- Closes the head end of a calf's drinking stall and holds the teat.
- Datum: floor, middle of the face that lies against an 18 mm plywood board; y towards the calf.
- Side panels: inner faces 385 apart, fixing points at y = 35, 440 and 812 high. A top rail ends at y = 35, 1,008 high, on one side or the other.
- Teat: 26.4 neck, 577 high, pushed through from the board's side. A 66 mm holder presses on its flange and takes four M4 studs on a 54 circle; it comes off by hand.
- The board has an opening from 538 to 616 high. In one stall a joint in the board runs upright at x = 78.
- A 5 mm reader lead passes at x = -172.5, 595 high, in a grommet for a 14 mm hole. A steel tube, 22.2 across and 82 long, is welded to the plate round this hole on the calf's side and guards the lead.
- Calves push with 500 N, lick and soil it. 1,600 a year.

The plate ties panels, rail, teat and board together, so it is one sheet with a flange down each side. The flanges are 385 apart outside, where the panels lie flat on them, and 55 deep to hold the fixing holes at 35. Rail holes in both flanges let one part serve either stall.

It reaches from the floor to 1,040, which keeps hooves and tongues off the plywood up to that height. The board backs it except at the opening. Four 9 mm holes, 140 either side of the middle, bolt it to the board; in one stall they straddle the joint, and the plate splices it.

The flanges' top corners are rounded to a radius of 20. Square sheet corners would stand 55 out towards the calf at 1,040, where its head can strike them and be cut. The rail holes stay clear of the rounding.

2.28 mm mild steel, laser cut, folded and galvanised once the lead's guard is welded on, is the cheap answer to manure and licking. The model still lacks the guard's tube. The teat's hole is 27. The four stud holes are drilled after galvanising, because zinc in them would spoil the press fit.

CAD program (FreeCAD, mm):

```python
"""Stall front."""

import math
import FreeCAD as App
import Part
from FreeCAD import Vector

PX, PY, NY = Vector(1, 0, 0), Vector(0, 1, 0), Vector(0, -1, 0)
CLEAR = {3: 3.4, 4: 4.5, 5: 5.5, 6: 6.6, 8: 9, 10: 11}
PLY = 18
STALL_WIDTH = 400
RAIL_HEIGHT = 1008
PANEL = 15
PANEL_BOLT_YS = (35, 940)
PANEL_BOLT_ZS = (440, 812)
STALL_SHEET, STALL_FLANGE, STALL_FRONT_HEIGHT, STALL_CORNER = 2.28, 55, 1040, 20
STALL_INNER = (STALL_WIDTH - PANEL) / 2
TEAT_Z, HOLDER_LENGTH, HOLDER_BOLTS, HOLDER_STUD = 577, 25, 54, 4
READER_LEAD = (-STALL_INNER + 20, 595)


def spots(way, *points):
    """Seats of fasteners: a point on the face under the head, and the way out of that face."""
    return [(Vector(*p), way) for p in points]


STALL_SEATS = spots(NY, *((x, -PLY, z) for x in (-140, 140) for z in (250, 900)))
HOLDER_SEATS = spots(NY, *((HOLDER_BOLTS / 2 * math.cos(math.radians(a)), -HOLDER_LENGTH,
                            TEAT_Z + HOLDER_BOLTS / 2 * math.sin(math.radians(a))) for a in (45, 135, 225, 315)))
LEAD_SEAT = spots(NY, (READER_LEAD[0], 0, READER_LEAD[1]))


def holes(shape, seats, d, reach=10):
    for p, way in seats:
        shape = shape.cut(Part.makeCylinder(d / 2, 2 * reach, p - way * reach, way))
    return shape


def block(half_width, y, r):
    """A block from y towards the flanges' ends, with its two upright edges at y rounded."""
    box = Part.makeBox(2 * half_width, STALL_FLANGE, STALL_FRONT_HEIGHT, Vector(-half_width, y, 0))
    return box.makeFillet(r, [e for e in box.Edges if e.BoundBox.ZLength > 1 and abs(e.CenterOfMass.y - y) < 0.01])


w = STALL_INNER
plate = block(w, 0, 2.5 + STALL_SHEET).cut(block(w - STALL_SHEET, STALL_SHEET, 2.5))
corners = [e for e in plate.Edges
           if abs(e.CenterOfMass.y - STALL_FLANGE) < 0.01 and abs(e.CenterOfMass.z - STALL_FRONT_HEIGHT) < 0.01]
plate = plate.makeFillet(STALL_CORNER, corners)  # the flanges' top corners, at the calf's head
plate = holes(plate, spots(PX, *((0, PANEL_BOLT_YS[0], z) for z in (*PANEL_BOLT_ZS, RAIL_HEIGHT))), CLEAR[6], STALL_WIDTH)
plate = holes(plate, STALL_SEATS, CLEAR[8], 25)
plate = holes(plate, spots(PY, (0, 0, TEAT_Z)), 27)
plate = holes(plate, HOLDER_SEATS, HOLDER_STUD, 2 * HOLDER_LENGTH)
plate = holes(plate, LEAD_SEAT, 14)

result = plate
Part.show(result)
```
